- Covers the open slot along the top of a rodless air cylinder against factory dust.
- The tube is 320 mm long. Its recess is 9.4 mm wide at the top and 0.65 mm deep, and the cover must not stand above it.
- A head at each end adds 20 mm, with a window at least 9.6 mm wide. Screws from above clamp the cover there.
- The slider lifts the cover 7 mm over a roller and lays it down again within 72 mm. The tightest radius is 25 mm, and the bend travels along at up to 1 m/s, every stroke.
- A soft backing, 0.55 mm thick and bonded underneath, holds it down in the recess.
- A rubber scraper wipes its top.
- 10,000 a year, in several lengths.

The cover bends and straightens at every stroke, so its thickness is settled by the 25 mm radius. At 0.1 mm, 301 spring strip sees 195,000 x 0.1 / (2 x 25) = 390 MPa. Rolled hard, it bears about 500 MPa of bending for millions of strokes. At 0.2 mm it would see 780 MPa, which it would spring back from at first but crack under in time. On its 0.55 mm backing, the 0.1 mm cover lies flush with the top of the 0.65 mm recess.

A width of 9 mm leaves 0.2 mm a side at the top of the recess and 0.3 mm in the heads' windows. The flat length is 360 mm. The arch takes up 1.8 mm of it, so both ends still lie within the heads, under their screws.

It is sheared from slit strip with dressed edges, so another stroke is only another cut. There are no holes, which would start cracks and let dust in. One end is clamped first, and a few strokes work the slack to the other.

The model, in build123d:

```python
"""Dust band. One end is fixed first; a few strokes work the slack out to the other."""

from math import atan, sin, sqrt
from build123d import *

STROKE = 200
LENGTH = STROKE + 160
SLIDER_AT = -8
RECESS_Z = 24.2
BAND_W = 9
BAND_T, BACKING_T = 0.1, 0.55  # the band bears 390 MPa in its tightest bend
BAND_LIFT, BAND_LIFT_HALF, BAND_ENTRY_R = 7, 36, 25  # its way through the slider
BAND_L = LENGTH
BAND_Z = RECESS_Z + BACKING_T


class Wave:
    """A strip's way through the slider: an entry arc at each end, and a crest arc between them."""

    def __init__(self, rise, half, entry_r):
        self.rise, self.half, self.entry_r = rise, half, entry_r
        self.way = 1 if rise > 0 else -1
        self.angle = 2 * atan(abs(rise) / half)
        self.crest_r = half / sin(self.angle) - entry_r
        self.extra = 2 * half * (self.angle / sin(self.angle) - 1)  # the length that it takes up

    def at(self, x):
        if x >= self.half:
            return 0
        if x <= self.crest_r * sin(self.angle):
            return self.rise - self.way * (self.crest_r - sqrt(self.crest_r**2 - x * x))
        return self.way * (self.entry_r - sqrt(self.entry_r**2 - (self.half - x) ** 2))

    def path(self, z, end):
        """From -end to end along the tube, at height z where the strip lies flat."""
        knee = self.crest_r * sin(self.angle)
        with BuildLine(Plane.XZ, mode=Mode.PRIVATE) as line:
            Line((-end, z), (SLIDER_AT - self.half, z))
            for x in (-knee, knee, self.half):
                TangentArc(line.edges()[-1] @ 1, (SLIDER_AT + x, z + self.at(abs(x))), tangent=line.edges()[-1] % 1)
            Line((SLIDER_AT + self.half, z), (end, z))
        return line.wire()


BAND_WAVE = Wave(BAND_LIFT, BAND_LIFT_HALF, BAND_ENTRY_R)

end = (BAND_L - BAND_WAVE.extra) / 2
with BuildPart() as band:
    with BuildSketch(Plane.YZ.offset(-end)):
        with Locations((0, BAND_Z + BAND_T / 2)):
            Rectangle(BAND_W, BAND_T)
    sweep(path=BAND_WAVE.path(BAND_Z, end))

result = band.part
```
